Tall grass must enter the front of a mower deck while stones stay in, and this part closes that opening. Heights count downward from the deck's top face. It hangs on the outside of a curved steel rim of 550 mm radius, which spans 39 degrees each side of the middle and reaches from 4 to 40 mm. Nine M6 bolts hold it, 9.2 degrees apart, at 18 mm, with a clamping strip outside. The blades' undersides run at 78 mm, and their circle comes within 63 mm of the rim; nothing that hangs there may ever touch them. It works in wet grass, sun and frost, and 200 are needed a year.

The guard has to yield to grass and spring back, so it is 5 mm rubber sheet. A steel-rule die cuts outline, holes and slits in one stroke, and the bolts bend the flat piece to the rim.

It hangs from 4 to 90 mm, which is 12 mm below the blades. Below the rim's edge 50 mm is free to swing. That is less than the 63 mm to the blade circle, so a flap folded straight back still can't be cut.

Four slits, 4 mm wide, part it into five flaps, and a tuft lifts only the flap that it meets. The slits run up to 38 mm, just above the rim's edge, so each flap can fold over its whole free length. The nine 6.6 mm holes lie above them in uncut rubber.

The part in CadQuery (millimetres):

```python
"""Skirt."""

import cadquery as cq

CLEAR = {3: 3.4, 4: 4.5, 5: 5.5, 6: 6.6, 8: 9, 10: 11, 12: 13.5, 16: 17.5}  # clearance holes
DECK_T = 4
MOUTH_R = 550
SKIRT_T, SKIRT_H, SKIRT_HALF = 5, 86, 39
SKIRT_SLITS, SKIRT_SLIT, SKIRT_SLIT_W = (-26, -9, 9, 26), 52, 4
SKIRT_BOLTS, SKIRT_STEP, SKIRT_BOLT_Z = 9, 9.2, -18

SKIRT_ANGLES = [(k - (SKIRT_BOLTS - 1) / 2) * SKIRT_STEP for k in range(SKIRT_BOLTS)]


def band(d, t, top, height, half):
    """A strip rolled to an inside diameter d, over half degrees each side of +x."""
    return (
        cq.Workplane("XZ")
        .polyline([(d / 2, top), (d / 2 + t, top), (d / 2 + t, top - height), (d / 2, top - height)])
        .close()
        .revolve(2 * half, (0, 0, 0), (0, 1, 0))
        .rotate((0, 0, 0), (0, 0, 1), -half)
    )


skirt = band(2 * MOUTH_R, SKIRT_T, -DECK_T, SKIRT_H, SKIRT_HALF)

bolt = (
    cq.Workplane("YZ", origin=(MOUTH_R, 0, SKIRT_BOLT_Z))
    .circle(CLEAR[6] / 2)
    .extrude(2 * SKIRT_T, both=True)
)
for a in SKIRT_ANGLES:
    skirt = skirt.cut(bolt.rotate((0, 0, 0), (0, 0, 1), a))

slit = (
    cq.Workplane("XY", origin=(MOUTH_R, 0, -DECK_T - SKIRT_H))
    .box(4 * SKIRT_T, SKIRT_SLIT_W, SKIRT_SLIT, centered=(True, True, False))
)
for a in SKIRT_SLITS:
    skirt = skirt.cut(slit.rotate((0, 0, 0), (0, 0, 1), a))  # slits part it into flaps

result = skirt
```
